The elbow shaft of a palletizing arm enters from one side of the lower arm's fork. This part closes the other side, supports the shaft's end and carries the upper eye of a spring cylinder.

Distances run outward from the arm's middle plane.
- Shaft: 50 mm, ends at 90, with four M6 threads on a 36 mm circle.
- Taper bearing's inner ring: outer face at 43. A spacer between it and the opposite bearing's inner ring is ground to the length that sets the preload. This part must clamp both rings on that spacer.
- Shaft seal: 60 mm, from 44 to 52.
- Fork: bore 60 mm, face at 75, eight M8 threads on 120 mm. Shims of about 0.5 mm go between.
- Cylinder eye: ball bearing of 17 mm bore, inner ring from 150.5 to 168, then a 5 mm spacer and an M15 x 1 lock nut with a tab washer.
- Pull of the spring: up to 3.4 kN, across the axis.

Make 150 a year for a dusty hall.

Preload comes first. Four long M6 screws draw the stub onto the shaft until its end face clamps both inner rings on their spacer, whose length, not the screws' pull, sets the preload. The socket's floor lies at 92 mm, 2 mm beyond the shaft, so the shaft never bottoms. Only then is the gap under the 140 mm flange measured. The stub comes off once more to take its shim, and the eight M8 screws are tightened last.

The outside of the socket is a ground 60 mm land that fits the fork and runs in the seal. It starts with a 25° cone, so the seal's lip isn't cut.

A 64 mm body carries the eye outward and holds the M6 screws. The 17 mm journal sees 3.4 kN × 8.75 mm, or 62 MPa, and the 24 mm neck 58 MPa. That is low for quenched and tempered 42CrMo4, which suits a pin that is loaded anew at every stroke. A keyway in the thread takes the washer's tab.

All but the keyway is round, so it is turned from bar.

The part in build123d (millimetres):

```python
"""Balancer stub."""

import math
from collections import namedtuple
from build123d import *

LOWER_ARM = 800
DRAFT = 1  # degrees, on all castings
LEAD_IN = 0.5  # chamfer on seats, spigots and shaft ends
PLAY = 0.04  # off the diameter of a spigot
SLIP = 0.015  # off a journal that is pushed home by hand and then clamped (ground to g6)
PITCH = {3: 0.5, 4: 0.7, 5: 0.8, 6: 1, 8: 1.25, 10: 1.5, 12: 1.75, 16: 2, 20: 2.5}  # ISO 261, coarse
CLEAR = {3: 3.4, 4: 4.5, 5: 5.5, 6: 6.6, 8: 9, 10: 11, 12: 13.5, 16: 17.5}  # ISO 273, medium
COUNTERBORE = {6: 11, 8: 15, 10: 18, 12: 20, 16: 26}
DRILL_POINT, JIG_POINT = 140, 118
SHIM = 0.5  # the middle one of the thicknesses from which each shim is chosen at assembly


def polar(length, angle):
    return length * math.cos(math.radians(angle)), length * math.sin(math.radians(angle))


def circle(diameter, count, start=0, at=(0, 0)):
    """The places on a bolt circle."""
    return [(at[0] + x, at[1] + y) for x, y in (polar(diameter / 2, start + 360 * k / count) for k in range(count))]


def up(z):
    return Plane.XY.offset(z)


def down(z):
    return Plane((0, 0, z), (1, 0, 0), (0, 0, -1))


def flank(side, distance, at=(0, 0)):
    """The plane at that distance from the middle that looks to the near (-1) or far (+1) side, with its origin at x, z."""
    return Plane((at[0], side * distance, at[1]), (1, 0, 0), (0, side, 0))


NEAR, FAR = -1, 1
Holes = namedtuple("Holes", "plane places kind d depth seat pitch spare", defaults=[None, None, 3])
Turned = namedtuple("Turned", "outside inside grooves inner_grooves bevels", defaults=[(), (), (), ()])
Bevel = namedtuple("Bevel", "d z size angle", defaults=[45])  # size: in radius; angle: to the axis
SEAL_NOSE, SEAL_ANGLE = {60: 2, 40: 1.6}, 25  # the cone with which a shaft of that diameter enters a lip seal (DIN 3760)


def seal_nose(seal, z):
    return Bevel(seal.d, z, SEAL_NOSE[seal.d], SEAL_ANGLE)


Ball = namedtuple("Ball", "bore od width rows balls sealed")
EYE_BEARING = Ball(17, 40, 17.5, 2, 8, True)  # 3203-2RS
PUSH_BEARING = Ball(30, 55, 34, 2, 17, True)  # SL04 5006, with rollers in place of the balls
Taper = namedtuple("Taper", "bore od width cone cup corner roller count angle lean apex middle")
ELBOW_BEARING = Taper(50, 90, 21.75, 20, 17, 1.5, 9.4, 20, 15.996, 14.12, -127.99, 143.474)  # 30210
Seal = namedtuple("Seal", "d od width")
ELBOW_SEAL = Seal(60, 90, 8)
Clip = namedtuple("Clip", "thick groove slot lug back gap")
EYE_CLIP, PUSH_CLIP = Clip(1.75, 42.5, 1.85, 5.8, 3.9, 7), Clip(2, 58, 2.15, 6.8, 5, 7.6)  # DIN 472
Nut = namedtuple("Nut", "d pitch od thick slot face teeth washer keyway")
PIN_NUT = Nut(15, 1, 25, 5, 4, 21, 28, 1, 1.8)
THREAD_END = 1.5  # past a lock nut
ARM_SIDE = 65
ARM_WALL = 12
PAD = 75
TOP_EAR = 140
ELBOW_BORE, ELBOW_FLANGE, ELBOW_PCD, ELBOW_SCREWS = 60, 12, 120, 8
PAD_TAPS = {side: Holes(flank(side, PAD, (0, LOWER_ARM)), circle(ELBOW_PCD, ELBOW_SCREWS), "tap through", 8, PAD - ARM_SIDE + ARM_WALL) for side in (NEAR, FAR)}
ELBOW_CONE = 43
FLANGE_FACE = PAD + ELBOW_FLANGE
SHAFT_END, STUB_FLOOR, STUB_BODY, STUB_SHOULDER, TIE_PCD = 90, 92, 64, 136, 36
SHAFT_TIE_TAPS = Holes(down(-SHAFT_END), circle(TIE_PCD, 4), "tap", 6, 17)
STUB_TIE_HOLES = Holes(up(STUB_SHOULDER), SHAFT_TIE_TAPS.places, "drill", CLEAR[6], STUB_SHOULDER - STUB_FLOOR)
FLANGE_HOLES = Holes(up(FLANGE_FACE), PAD_TAPS[NEAR].places, "drill", CLEAR[8], ELBOW_FLANGE, (COUNTERBORE[8], 6))
Eye = namedtuple("Eye", "od width lip lip_bore bearing clip")
ROD_EYE, PUSH_EYE, BALANCER_EYE = Eye(53, 26, 3, 34, EYE_BEARING, EYE_CLIP), Eye(70, 42, 3, 42, PUSH_BEARING, PUSH_CLIP), Eye(70, 26, 3, 34, EYE_BEARING, EYE_CLIP)
ROD_Y, PUSH_Y, BALANCER_Y = 95, 48, 158  # their middle planes, from the arm's
RELIEF = 2  # at the end of a thread
ROD_BEARING_OUT, PUSH_BEARING_OUT, BALANCER_BEARING_OUT = (y + eye.width / 2 - eye.lip for y, eye in ((ROD_Y, ROD_EYE), (PUSH_Y, PUSH_EYE), (BALANCER_Y, BALANCER_EYE)))
NUT_GAP = 5  # a spacer brings each nut out of its eye, where a hook spanner reaches it
STUB_JOURNAL, STUB_NUT_AT = BALANCER_BEARING_OUT - EYE_BEARING.width, BALANCER_BEARING_OUT + NUT_GAP
STUB_THREAD = STUB_NUT_AT - RELIEF - 1, STUB_NUT_AT + PIN_NUT.washer + PIN_NUT.thick + THREAD_END
BALANCER_STUB = Turned(
    [(ELBOW_BORE - PLAY, ELBOW_CONE, PAD + SHIM), (TOP_EAR, PAD + SHIM, FLANGE_FACE), (STUB_BODY, FLANGE_FACE, STUB_SHOULDER), (24, STUB_SHOULDER, STUB_JOURNAL), (EYE_BEARING.bore - SLIP, STUB_JOURNAL, STUB_THREAD[0]), (PIN_NUT.d, *STUB_THREAD)],
    [(ELBOW_BEARING.bore - SLIP + PLAY, ELBOW_CONE, STUB_FLOOR)],
    [(PIN_NUT.d - 1.5, STUB_THREAD[0], STUB_THREAD[0] + RELIEF)], bevels=[seal_nose(ELBOW_SEAL, ELBOW_CONE)],
)


def belt(circles, grow=0):
    """The outline drawn counter-clockwise round circles (x, y, radius), like a belt round pulleys; a negative radius bends it inward."""
    circles = [(x, y, r + grow if r else 0) for x, y, r in circles]
    if len(circles) == 1:
        return Face(Wire.make_circle(circles[0][2], Plane(circles[0][:2])))
    pairs = list(zip(circles, circles[1:] + circles[:1]))
    ways = [math.atan2(b[1] - a[1], b[0] - a[0]) + math.asin((a[2] - b[2]) / math.dist(a[:2], b[:2])) for a, b in pairs]
    on = lambda c, way: (c[0] + c[2] * math.sin(way), c[1] - c[2] * math.cos(way))
    edges = []
    for (a, b), come, go in zip(pairs, ways[-1:] + ways, ways):
        if a[2]:
            turn = (go - come) % math.tau if a[2] > 0 else -((come - go) % math.tau)
            edges.append(Edge.make_three_point_arc(on(a, come), on(a, come + turn / 2), on(a, go)))
        edges.append(Edge.make_line(on(a, go), on(b, go)))
    return Face(Wire(edges))


def rounded(*corners):
    """The circles that round the corners (x, y, radius) of a counter-clockwise polygon."""
    circles = []
    for before, (x, y, r), after in zip(corners[-1:] + corners, corners, corners[1:] + corners[:1]):
        a, b = (Vector(p[0] - x, p[1] - y).normalized() for p in (before, after))
        centre = Vector(x, y) + (a + b).normalized() * r / math.sin(math.radians(a.get_angle(b) / 2))
        circles.append((centre.X, centre.Y, math.copysign(r, b.cross(a).Z)))
    return circles


def drafted(outline, plane, length, edge=0, draft=DRAFT):
    """An outline drawn out of a plane with draft, and rounded at its far end."""
    end = plane.offset(length)
    with BuildPart() as part:
        loft([plane * belt(outline), end * belt(outline, -abs(length) * math.tan(math.radians(draft)))], ruled=True)
        if edge:
            fillet([e for e in part.edges() if abs(end.to_local_coords(e @ 0.5).Z) < 1e-4], edge)
    return part.part


def spun(*corners, plane=Plane.XY):
    """A solid of revolution about the plane's axis, through corners (radius, height) or (radius, height, rounding)."""
    with BuildPart() as part:
        revolve(Plane.XZ * belt(rounded(*[(*c, 0)[:3] for c in corners])), Axis.Z)
    return plane * part.part


def section(shape, edge=LEAD_IN):
    """The half section (radius, z) of a turned shape, counter-clockwise, with its outer corners chamfered."""
    start, end = shape.outside[0][1], shape.outside[-1][2]
    inside = list(shape.inside)
    if not inside or inside[-1][2] < end:
        inside.append((0, inside[-1][2] if inside else start, end))
    points = [(d / 2, z) for d, *span in shape.outside for z in span] + [(d / 2, z) for d, *span in inside for z in span][::-1]
    out = []
    for before, here, after in zip(points[-1:] + points, points, points[1:] + points[:1]):
        a, b = (Vector(p[0] - here[0], p[1] - here[1]).normalized() for p in (before, after))
        _, _, size, angle = next((bevel for bevel in shape.bevels if math.dist(here, (bevel.d / 2, bevel.z)) < LEAD_IN), Bevel(0, 0, edge))
        legs = [size if abs(v.X) > abs(v.Y) else size / math.tan(math.radians(angle)) for v in (a, b)]
        fits = here[0] and b.cross(a).Z > 0 and all(0 < leg < math.dist(here, end) - 1e-6 for leg, end in zip(legs, (before, after)))
        out += [(here[0] + leg * v.X, here[1] + leg * v.Y) for leg, v in zip(legs, (a, b))] if fits else [here]
    return out


def profile(shape, edge=LEAD_IN):
    """The sketch that is revolved about z."""
    with BuildSketch(Plane.XZ) as sketch:
        Polygon(*section(shape, edge), align=None)
        for d, z0, z1 in shape.grooves:
            with Locations((d / 2, z0)):
                Rectangle(10, z1 - z0, align=Align.MIN, mode=Mode.SUBTRACT)
        for d, z0, z1 in shape.inner_grooves:
            with Locations((0, z0)):
                Rectangle(d / 2, z1 - z0, align=Align.MIN, mode=Mode.SUBTRACT)
    return sketch.sketch


def core_drill(holes):
    """Diameter and full depth of the drill that goes before a tap or reamer."""
    if holes.kind in ("ream", "gauge"):
        return holes.d - (0.2 if holes.d <= 13 else 0.25), holes.depth + 2
    pitch = holes.pitch or PITCH[holes.d]
    return round(holes.d - pitch + 0.01, 1), holes.depth + holes.spare * pitch


def drill(*patterns):
    """Cuts patterns of holes into the part that is being built."""
    for holes in patterns:
        r = holes.d / 2
        if holes.kind in ("tap", "ream"):
            core, deep = core_drill(holes)
            corners = [(0, -deep - core / 2 / math.tan(math.radians(DRILL_POINT / 2))), (core / 2, -deep), (core / 2, -holes.depth), (r, -holes.depth)]
        elif holes.kind in ("blind", "gauge"):
            corners = [(0, -holes.depth - r / math.tan(math.radians(JIG_POINT / 2))), (r, -holes.depth)]
        else:
            corners = [(0, -holes.depth - 1), (r, -holes.depth - 1)]
        if holes.kind == "countersink":
            corners += [(r, r - holes.seat[0] / 2), (holes.seat[0] / 2, 0)]
        elif holes.seat:
            corners += [(r, -holes.seat[1]), (holes.seat[0] / 2, -holes.seat[1])]
        tool = spun(*corners, (corners[-1][0], 0.01), (0, 0.01))
        add([holes.plane.location * Pos(x, y) * tool for x, y in holes.places], mode=Mode.SUBTRACT)


def cut(*solids):
    for solid in solids:
        add(solid, mode=Mode.SUBTRACT)


def keyway_floor(seat, nut):
    """The floor of the keyway for a tab washer that bears on that plane, with its x toward the thread's end."""
    return Plane(seat.from_local_coords((nut.d / 2 - nut.keyway, 0, 0)), seat.z_dir, seat.x_dir)


def tab_keyway(seat, nut):
    """The room that this keyway takes."""
    return drafted([(x, 0, nut.slot / 2) for x in (0, 2 * nut.thick)], keyway_floor(seat, nut), nut.keyway + 1, draft=0)


with BuildPart() as stub:
    revolve(profile(BALANCER_STUB), Axis.Z)
    cut(tab_keyway(up(STUB_NUT_AT), PIN_NUT))
    drill(FLANGE_HOLES, STUB_TIE_HOLES)

result = stub.part
```
